Four chains of a carton lift turn over this shaft at the top of the tower. Positions are to each side of the shaft's middle, in mm.

- Guide wheels, hubs at 310 to 375, and inner sprockets, hubs at 493 to 555: bored 50, each driven by a key 14 × 9 × 50.
- All keys in one line, so that the chains stay in step.
- Outer sprockets at 595 turn freely on plain bushes of 50 mm bore.
- Flange bearings of 50 mm bore, centred at 721, inner rings from 702 to 754.
- Tower posts begin at 779.
- Load with worn chains: 3.8 kN on each inner sprocket, at 500, and 1.7 kN on each outer one. 57 rpm, two shifts a day.
- The shaft is pushed in from one side, through hubs already in place.
- One per lift, 30 a year.

Every bore is 50 mm, so the shaft can be one diameter from end to end, and it slides through the hubs without a step to catch. I start from ground 42CrMo4 bar, 49.95 mm, cut to 1,510 mm, with 0.5 mm chamfers on the ends. The ends stand 1 mm past the bearings' rings and 24 mm inside the posts.

The bending is the same all the way between the inner sprockets: 3,800 × 221 + 1,700 × 126 = 1,054 N m, which is 86 MPa and reverses with each turn. A keyway's notch may double that to 172 MPa, about two thirds of what this steel stands in the long run. At 40 mm the doubled figure would be 336 MPa, which is too much.

Four keyways are milled in one line at one clamping, 5.5 mm deep, centred at 344 and 524 mm on each side, so each key lies wholly inside its hub.

The part in build123d (millimetres):

```python
"""Head shaft."""

import math
from collections import namedtuple
from build123d import *

X = Vector(1, 0, 0)
SIDES = (-1, 1)
ON_BASE = (Align.CENTER, Align.CENTER, Align.MIN)
Key = namedtuple("Key", "d w h deep top")  # d: of its shaft; deep: in the shaft; top: of the hub's keyway, from the axis
Bore = namedtuple("Bore", "at along d depth tap sink", defaults=(0, 0))  # tap: the thread's pitch
CLEAR = {4: 4.5, 5: 5.5, 6: 6.6, 8: 9, 10: 11, 12: 13.5, 14: 15.5, 16: 18}
COARSE = {4: 0.7, 5: 0.8, 6: 1, 8: 1.25, 10: 1.5, 12: 1.75, 16: 2}
GLAND_M, SENSOR_M = 16, 18
FINE = {GLAND_M: 1.5, SENSOR_M: 1}
SINK = 2.24  # ISO 10642 head, in thread diameters
X_INNER, X_OUTER = 500, 595
X_SUPPORT = 330
HUB_END = 55
HUB_BORE = 50
SHAFT_D, SHAFT_END, SHAFT_EDGE = 40, 755, 0.5
SHAFT_PLAY, GEARBOX_PLAY = 0.05, 0.01  # f7 in hubs and bushes, h6 in the gearbox
SHOULDER_R = 2  # the drive shaft steps down to its journals just inside the outer hubs
X_SHOULDER = X_OUTER + HUB_END - SHOULDER_R
KEY, GEARBOX_KEY, KEY_L = Key(HUB_BORE, 14, 9, 5.5, 28.8), Key(SHAFT_D, 12, 8, 5, 23.3), 50  # DIN 6885
KEYS_AT = {X_SUPPORT: X_SUPPORT + 14, X_INNER: X_INNER + 24, X_OUTER: X_OUTER + 24}
X_GEARBOX = -880
SLIP_HUB_ENDS = (-71, 95)
X_DRIVE_END, X_SLIP_HUB = (X_GEARBOX + x for x in SLIP_HUB_ENDS)
GEARBOX_KEYS = [X_GEARBOX + s * 32 for s in SIDES]


def bore(at, along, m, depth, kind="clear"):
    """A hole for an M<m> screw: "clear", "sunk", "tapped" or "fine"; "plain" has the diameter m itself."""
    d = CLEAR[m] if kind in ("clear", "sunk") else m
    return Bore(Vector(at), along, d, depth, {"tapped": COARSE.get(m), "fine": FINE.get(m)}.get(kind, 0), SINK * m if kind == "sunk" else 0)


def drill(holes):
    for hole in holes:
        with Locations(Plane(hole.at, z_dir=hole.along)):
            Cylinder(hole.d / 2, hole.depth, align=ON_BASE, mode=Mode.SUBTRACT)
            if hole.sink:
                Cone(hole.sink / 2, hole.d / 2, (hole.sink - hole.d) / 2, align=ON_BASE, mode=Mode.SUBTRACT)


Shaft = namedtuple("Shaft", "rounds keys holes")  # rounds: from, to and diameter; keys: where those of each size lie
KEYED = {"Drive shaft": (X_SUPPORT, X_INNER, X_OUTER), "Head shaft": (X_SUPPORT, X_INNER)}
HUB_KEYS = {name: [s * KEYS_AT[x] for s in SIDES for x in hubs] for name, hubs in KEYED.items()}
HUB_SEAT, JOURNAL, GEARBOX_SEAT = HUB_BORE - SHAFT_PLAY, SHAFT_D - SHAFT_PLAY, SHAFT_D - GEARBOX_PLAY
SHAFTS = {"Drive shaft": Shaft([(X_DRIVE_END, X_SLIP_HUB, GEARBOX_SEAT), (X_SLIP_HUB, -X_SHOULDER, JOURNAL),
                                (-X_SHOULDER, X_SHOULDER, HUB_SEAT), (X_SHOULDER, SHAFT_END, JOURNAL)],
                               {GEARBOX_KEY: GEARBOX_KEYS, KEY: HUB_KEYS["Drive shaft"]}, [bore(X * X_DRIVE_END, X, 12, 24, "tapped")]),
          "Head shaft": Shaft([(-SHAFT_END, SHAFT_END, HUB_SEAT)], {KEY: HUB_KEYS["Head shaft"]}, [])}
TAP_RUN_OUT = 6  # drilled beyond a blind thread
name = "Head shaft"

rounds, keys, holes = SHAFTS[name]
with BuildPart() as piece:
    for a, b, d in rounds:
        with BuildSketch(Plane.YZ.offset(a)):
            Circle(d / 2)
        extrude(amount=b - a)
    rims = piece.edges().filter_by(GeomType.CIRCLE).sort_by(Axis.X)
    shoulders = rims.filter_by(lambda e: math.isclose(abs(e.arc_center.X), X_SHOULDER)).sort_by(SortBy.RADIUS)
    chamfer([rims[0], rims[-1], *shoulders[2:]], SHAFT_EDGE)
    if shoulders:
        fillet(shoulders[:2], SHOULDER_R)
    for key, xs in keys.items():
        with BuildSketch(Plane.XY.offset(key.d / 2 - key.deep)):
            with Locations([(x, 0) for x in xs]):
                SlotOverall(KEY_L, key.w)
        extrude(amount=key.h, mode=Mode.SUBTRACT)
    drill(holes + [hole._replace(d=hole.d - hole.tap, depth=hole.depth + TAP_RUN_OUT) for hole in holes])

result = piece.part
```
